A laboratory robot's column has two open slots in its front. Near the bench, liquid could splash through them onto electronics. Design the shield that stands behind each slot; 600 are needed a year.

Datum: top of the base plate, front corner line of the column, column's middle. x points forward.
- Each slot runs from 33.5 to 49 mm off the middle. The walls beside it have their inner faces at x = −3.
- A corner boss inside the column starts 58 mm off the middle.
- The base has one M3 thread for each shield, at x = −18.5, 44 mm off the middle.
- A moving carriage passes through the slots and comes down to 188 mm above the base.
- Shield the slot to at least 150 mm. A finger may push the top with 10 N.
- Dry room, occasional splashes.

The shield has to overlap the slot on both sides, stand on one thread and stay under the carriage. An L of sheet does this with one laser cut and one bend.

- It is 26 mm wide and centred on the thread, so it covers 31 to 57 mm. That laps the slot by 2.5 mm on the inner side and 8 mm on the outer, and stays 1 mm off the boss. It is symmetrical, so one piece serves left and right.
- It is 180 mm tall, which leaves 8 mm under the carriage.
- The foot runs 19 mm back, with a 3.4 mm hole 14 mm behind the front face. That face then stands 1.5 mm behind the slot's walls.
- The sheet is 3 mm S355. A push of 10 N at the top moves it by about 1.9 mm: 1.6 mm as the upright bends, and 0.3 mm as the foot bends between the screw and the corner. Sheet of half the thickness would bend eight times as far.
- Black paint protects the steel and keeps the slot dark.

CAD program (build123d, mm):

```python
"""Splash guard. Its origin is under the foot, at the front face and the middle of the width: 4.5 mm behind the column's front corner line and 44 mm off the column's middle."""

import math
from build123d import *

GUARD_Y, GUARD_W, GUARD_H, GUARD_X, GUARD_FOOT, GUARD_T = 44, 26, 180, -4.5, 19, 3
GUARD_SCREWS = [(GUARD_X - 14, side * GUARD_Y) for side in (1, -1)]
CLEAR = {2: 2.4, 2.5: 2.9, 3: 3.4, 4: 4.5, 5: 5.5, 6: 6.6}
CUT = Mode.SUBTRACT


def polar(r, angle):
    return r * math.cos(math.radians(angle)), r * math.sin(math.radians(angle))


def wrapped(circles):
    """Each circle (x, y, r) with the angle at which a taut anticlockwise loop meets it, and how far the loop turns on it. r < 0: a hollow bend."""
    normals = []
    for (x, y, r), (u, v, s) in zip(circles, circles[1:] + circles[:1]):
        normals.append(math.degrees(math.atan2(v - y, u - x) - math.acos((r - s) / math.hypot(u - x, v - y))))
    turns = [(out - into) % 360 if r >= 0 else -((into - out) % 360) for (_, _, r), into, out in zip(circles, normals[-1:] + normals[:-1], normals)]
    return [(*c, into, turn) for c, into, turn in zip(circles, normals[-1:] + normals[:-1], turns)]


def outline(circles):
    """The face inside a taut loop round the circles; a radius of 0 is a sharp corner."""
    bends = [[Vector(x, y) + Vector(*polar(r, into + turn * k / 2)) for k in range(3)] for x, y, r, into, turn in wrapped(circles)]
    edges = []
    for bend, following in zip(bends, bends[1:] + bends[:1]):
        if (bend[0] - bend[2]).length > 1e-4:
            edges.append(Edge.make_three_point_arc(*bend))
        edges.append(Edge.make_line(bend[2], following[0]))
    return Face(Wire(edges))


def polygon(points):
    return Face(Wire.make_polygon(points))


def pad(face, low, high, on=Plane.XY, mode=Mode.ADD):
    extrude(on.offset(low) * face, amount=high - low, dir=on.z_dir, mode=mode)


def turned(profile, points=((0, 0),), on=Plane.XY, mode=Mode.ADD):
    """Revolves the (r, z) profile about an upright axis at each point."""
    body = Solid.revolve(polygon([(r, 0, z) for r, z in profile]), 360, Axis.Z)
    add([on * Pos(*p) * body for p in points], mode=mode)


def boss(points, d, low, high, on=Plane.XY, mode=Mode.ADD):
    turned([(0, low), (d / 2, low), (d / 2, high), (0, high)], points, on, mode)


def drill(points, d, low, high, on=Plane.XY):
    boss(points, d, low, high, on, CUT)


def angle_section(x, y, along, up, t):
    """Section of sheet bent at a radius of one thickness: outer corner at (x, y), legs of the signed lengths along x and y."""
    i, j = math.copysign(1, along), math.copysign(1, up)
    shape = outline([(2 * t, 2 * t, 2 * t), (abs(along), 0, 0), (abs(along), t, 0), (2 * t + 1e-6, 2 * t, -t), (t, abs(up), 0), (0, abs(up), 0)])
    return Plane((x, y, 0), (i, 0, 0), (0, 0, i * j)) * shape


with BuildPart() as guard:
    pad(angle_section(0, 0, -GUARD_FOOT, GUARD_H, GUARD_T), -GUARD_W / 2, GUARD_W / 2, Plane.XZ)
    drill([(GUARD_SCREWS[0][0] - GUARD_X, 0)], CLEAR[3], 0, GUARD_T)

result = guard.part
```
